A powered lid on a delivery robot turns on a cross shaft held at each end by a bearing support, 400 supports a year. The shaft's axis lies 65 mm above a flat frame plate, which has M4 threads 17 mm ahead of the axis and 40 mm behind it. A plain bush, 15 mm outside and 12 mm long, carries the shaft. The support must also end the lid's travel at 82°. For this the lid arm has an 8 mm pin, 22 mm from the axis, which stands 14° below the rearward horizontal when the lid is shut and swings down and forward. A lid forced open with 40 N m puts 910 N on each pin. A cover rests on top, 10 mm above the axis, with its screw 12 mm behind it.

The bush's place and the end stop both depend on the same axis, so I cut both into one block, in one set-up. It is milled from aluminium, 12 mm thick to match the bush.

The stop is an arc slot 8.4 mm wide on the pin's 22 mm radius. It leaves the pin free when the lid is shut and catches it at 82°. The wall in front of that end is 3.7 mm thick. Sheared at two places, it sees 910 / (2 × 3.7 × 12) = 10 MPa. The slot goes right through, so one part serves both sides.

Half of the 40 N m tries to tip each block backward. The foot reaches 44 mm behind the axis, 61 mm from the front screw, which then holds 20,000 / 61 = 330 N. An M4 screw takes that easily. The foot is 10 mm high, and 3 mm fillets join it to the post. An M3 thread in the top takes the cover's screw and passes 3 mm clear of the bush.

The model, in build123d:

```python
"""Hinge block."""

import math
from build123d import *

FRAME_Z = 644
DECK_T = 3
FRAME_TOP = FRAME_Z + DECK_T
CLEAR = {3: 3.4, 4: 4.5, 5: 5.5, 6: 6.6}
HINGE_Y = 146
HINGE_Z = 712
LID_STOP = 82
STOP_PIN, STOP_R, STOP_ANGLE, STOP_SLOT = (8, 24), 22, -14, 8.4  # a pin in each arm runs in a slot of its hinge block: 910 N each at 40 N m
BEARING_T = 12
BEARING_TOP = 722
BEARING_FOOT = 10
BEARING_HOLES = (129, 186)
HOOD_SCREW_Y = 158
HINGE_BUSH_D = 15
Y = Vector(0, 1, 0)
Z = Vector(0, 0, 1)
CUT = Mode.SUBTRACT
STANDING = (Align.CENTER, Align.CENTER, Align.MIN)


def rods(points, along, d, length, mode=Mode.ADD):
    with Locations(*[Plane(Vector(p), z_dir=along).location for p in points]):
        Cylinder(d / 2, length, align=STANDING, mode=mode)


def holes(points, along, d, depth):
    rods(points, along, d, depth, CUT)


def pedestal(foot, post, levels, radius):
    """A bearing block from the side, about its bore: the spans of its foot and post, and the heights of sole, foot and top."""
    (a, b), (c, d), (low, step, top) = foot, post, levels
    with BuildSketch() as sketch:
        Polygon((a, low), (b, low), (b, step), (d, step), (d, top), (c, top), (c, step), (a, step), align=None)
        fillet(sketch.vertices().group_by(Axis.Y)[-1], radius)
        fillet(sketch.vertices().group_by(Axis.Y)[1].sort_by(Axis.X)[1:3], radius)
    return sketch.sketch


def bearing_outline():
    """About the hinge's axis: x toward the rear, y up."""
    low, top = FRAME_TOP - HINGE_Z, BEARING_TOP - HINGE_Z
    a, b = (y - HINGE_Y for y in BEARING_HOLES)
    return pedestal((a - 4, b + 4), (a + 7, b - 7), (low, low + BEARING_FOOT, top), 3)


def stop_track():
    """Middle line of the stop pin's slot: the pin is free with the lid shut, and meets the far end at LID_STOP."""
    play, spare = math.degrees((STOP_SLOT - STOP_PIN[0]) / 2 / STOP_R), 3
    with BuildLine() as line:
        CenterArc((0, 0), STOP_R, STOP_ANGLE - LID_STOP + play, LID_STOP - play + spare)
    return line.edge()


def stop_slot():
    with BuildSketch() as sketch:
        SlotArc(stop_track(), STOP_SLOT)
    return sketch.sketch


with BuildPart() as part:
    extrude(bearing_outline(), BEARING_T)
    extrude(stop_slot(), BEARING_T, dir=Z, mode=CUT)
    holes([(0, 0, 0)], Z, HINGE_BUSH_D, BEARING_T)
    holes([(y - HINGE_Y, FRAME_TOP - HINGE_Z, BEARING_T / 2) for y in BEARING_HOLES], Y, CLEAR[4], BEARING_FOOT)
    for d, depth in ((3, 8), (2.5, 10)):
        holes([(HOOD_SCREW_Y - HINGE_Y, BEARING_TOP - HINGE_Z, BEARING_T / 2)], -Y, d, depth)

result = part.part
```
